This block hangs under a robot's turning column and carries the two buffers that end its waist swing. Its seat is a flat lug face, the datum for depth, with two M8 threads at ±36 mm and two 10 mm dowels, standing 15 mm out, at ±14 mm, all on a line 175 mm in front of the waist axis; the buffers, 20 mm across and 18 mm long with 8 mm M6 studs, point sideways 38 mm below the face, with their free ends at ±46 mm. Each blow reaches 6.3 kN, a fixed cover of 159 mm radius stands inside the block's path and a fixed neck lies 69 mm below the face, and 400 blocks a year go into dusty welding shops.

A blow of 6.3 kN at 38 mm below the seat wants a solid piece, not a bent bracket. The T-shaped outline is laser cut from 20 mm mild steel; seat and holes are then milled.

The head is 88 mm wide and 12 mm thick, so the M8 screws go up beside the body. The body is 56 mm wide, which puts the 18 mm buffers' ends at ±46 mm. It is 54 mm deep and stays 15 mm above the neck.

At the underside of the head the blow bends the body with about 18 MPa, dowel holes deducted. The two dowels take the side force, about 40 MPa in shear, so the screws need only keep the block from tipping, with 6.3 × 38 / 80 = 3 kN.

A 4.5 mm radius eases the inner corners. A shallow 14 mm spot face cuts into it, so that the screw heads sit flat.

CAD program (CadQuery, mm):

```python
"""Buffer block. x points forward from the waist axis, y to the left, and z up from the underside of the robot's foot.
The seat lies at z = 222, and the block hangs down from it."""

import cadquery as cq

PRESS, SLIP = 0.02, 0.03  # a dowel's reamed hole under its size, and over it
PITCH = {3: 0.5, 4: 0.7, 5: 0.8, 6: 1, 8: 1.25, 10: 1.5, 12: 1.75, 16: 2}
TAP_DRILL = {3: 2.5, 4: 3.3, 5: 4.2, 6: 5, 8: 6.8, 10: 8.5, 12: 10.2, 16: 14}
CLEAR = {3: 3.4, 4: 4.5, 5: 5.5, 6: 6.6, 8: 9, 10: 11, 12: 13.5, 16: 18}


def pin_hole(at, d, depth):
    """A blind hole down from a point, with a drilled tip."""
    r = d / 2
    return (
        cq.Workplane("YZ", origin=at)
        .polyline([(0, 0), (r, 0), (r, -depth), (0, -depth - 0.6 * r)])
        .close()
        .revolve(360, (0, 0), (0, 1))
    )


def tapped(at, size, depth):
    """A blind thread that looks along y, drilled three pitches deeper."""
    core = TAP_DRILL[size] / 2
    drilled = depth + 3 * PITCH[size]
    return (
        cq.Workplane("YZ", origin=at)
        .polyline([(0, 0), (0, size / 2), (-depth, size / 2), (-depth, core), (-drilled, core), (-drilled - 0.6 * core, 0)])
        .close()
        .revolve(360, (0, 0), (1, 0))
    )


DISC_Z = (222, 262)
LUG_X = 186
BUFFER_X = LUG_X - 11
BUFFER_BLOCK, BLOCK_HEAD, BUFFER_Z = (20, 56, 54), (88, 12), 184  # the block, and the head that it hangs by
HEAD_Z = DISC_Z[0] - BLOCK_HEAD[1]
BLOCK_SIDE = [(BLOCK_HEAD[0] / 2, DISC_Z[0]), (BLOCK_HEAD[0] / 2, HEAD_Z), (BUFFER_BLOCK[1] / 2, HEAD_Z),
              (BUFFER_BLOCK[1] / 2, DISC_Z[0] - BUFFER_BLOCK[2])]  # half of it
SCREWS = [(0, v * 36) for v in (-1, 1)]
SEAT_D, SEAT_DEPTH = 14, 0.5

stop = (
    cq.Workplane("YZ", origin=(BUFFER_X, 0, 0))
    .polyline(BLOCK_SIDE + [(-y, z) for y, z in BLOCK_SIDE[::-1]])
    .close()
    .extrude(BUFFER_BLOCK[0] / 2, both=True)
)
stop = stop.edges("|X and <Z").fillet(3)
stop = (
    stop.edges("|X")
    .edges(cq.selectors.BoxSelector((BUFFER_X - 11, -29, HEAD_Z - 1), (BUFFER_X + 11, 29, HEAD_Z + 1)))
    .fillet(4.5)
)

# screw holes up through the head, with seats for the screws' heads
seat_plane = cq.Workplane("XY", origin=(BUFFER_X, 0, HEAD_Z + SEAT_DEPTH))
stop = stop.cut(seat_plane.pushPoints(SCREWS).circle(CLEAR[8] / 2).extrude(BLOCK_HEAD[1] + 1))
stop = stop.cut(seat_plane.pushPoints(SCREWS).circle(SEAT_D / 2).extrude(-SEAT_DEPTH - 4))

# pins and studs, alike on both sides
pin = pin_hole((BUFFER_X, 14, DISC_Z[0]), 10 + SLIP, 17)
stud = tapped((BUFFER_X, BUFFER_BLOCK[1] / 2, BUFFER_Z), 6, 10)
for hole in (pin, stud):
    stop = stop.cut(hole).cut(hole.mirror("XZ"))

result = stop
```
